- Sliding ring valve in the hose half of a dry-break coupling. It closes the gap between a central stem and the housing.
- Datum: the hose half's valve face, depths inward.
- Housing: 28 mm bore from 0 to 6, with a 2.5 mm cord O-ring in its wall at 1.2 to 4.5; then 30 mm bore, clear to 32.5.
- Stem: 16.92 head with a 2 mm cord O-ring at 1 to 3.6, needing a 17 mm bore. Behind 7.6 it is 8 mm. It is fixed lengthways but floats 0.2 mm to each side, and this ring centres it.
- Shut, the face is flush at 0 and must stop there. The other half's nose, 28 mm with a 17 mm mouth, pushes it 16 mm in, and the stem's O-ring crosses from one mouth to the other.
- Spring: 25 outside, 21 inside; its near end belongs at 8 deep when shut. 58 N shut, 81 N open.
- 33.6 l/min flows through it; 20.7 bar behind it when shut; water-glycol, 60 °C.
- 2,000 made yearly.

Two O-rings run on this ring, one outside and one inside, so both faces are turned in one piece of 316 and passivated.

Outside, a 27.92 land fills the 28 bore up to 6 deep. Its front 1.5 mm tapers at 15 degrees to lead it under the housing's O-ring. Behind it a 29.9 flange meets the step in the bore and stops the face flush. At 20.7 bar, pressure and spring press it there with 805 + 58 N on 86 mm², 10 MPa.

Inside, the mouth is 17 for the stem's O-ring, opened to 17.4 over the first 0.5 mm so that the ring crosses no square edge coming from the other half. Beyond 4.6 deep the bore widens to 21.6 at the spring's seat. The spring stands 8 deep in a 26 recess, whose rim, 3 mm high, keeps it central. Total length is 11.

The part in FreeCAD (millimetres):

```python
"""Plunger."""

import FreeCAD as App
import Part
from FreeCAD import Vector
from math import radians, tan

LEAD_IN = tan(radians(15))
MAIN_NOSE = 28
MAIN_PLAY = 0.08
NOSE_CHAMFER = 1.5
MAIN_MOUTH = 17
MAIN_FLARE = 17.8
MAIN_HEAD = 4.6
MAIN_LEAD_IN, MAIN_LEAD_IN_LENGTH = 17.4, 0.5  # at the mouths of this ring and of the other half's nose, which the stem's O-ring crosses
CHAMBER, PLUNGER_LAND, PLUNGER_LENGTH, PLUNGER_SEAT, PLUNGER_RECESS = 30, 6, 11, 8, 26


def cone(small, large):
    """Length of a lead-in between two diameters."""
    return (large - small) / 2 / LEAD_IN


NOSE_D = MAIN_NOSE - MAIN_PLAY
NOSE_END = NOSE_D - 2 * NOSE_CHAMFER * LEAD_IN
FLARE_END = MAIN_HEAD + cone(MAIN_MOUTH, MAIN_FLARE)  # behind the mouth: a gentle cone, where the stem's O-ring enters at assembly, then 45 degrees out to the spring's seat
PLUNGER_OUT = [(NOSE_END, 0), (NOSE_D, NOSE_CHAMFER), (NOSE_D, PLUNGER_LAND), (CHAMBER - 0.1, PLUNGER_LAND), (CHAMBER - 0.1, PLUNGER_LENGTH)]
PLUNGER_IN = [(MAIN_LEAD_IN, 0), (MAIN_MOUTH, MAIN_LEAD_IN_LENGTH), (MAIN_MOUTH, MAIN_HEAD), (MAIN_FLARE, FLARE_END),
              (MAIN_FLARE + 2 * (PLUNGER_SEAT - FLARE_END), PLUNGER_SEAT), (PLUNGER_RECESS, PLUNGER_SEAT), (PLUNGER_RECESS, PLUNGER_LENGTH)]


def section(outside, inside):
    """Half section of a round piece; inside is an outline."""
    points = [Vector(d / 2, 0, z) for d, z in outside + inside[::-1]]
    return Part.Face(Part.makePolygon(points + points[:1]))


plunger = section(PLUNGER_OUT, PLUNGER_IN).revolve(Vector(0, 0, 0), Vector(0, 0, 1), 360)

result = plunger
Part.show(result)
```
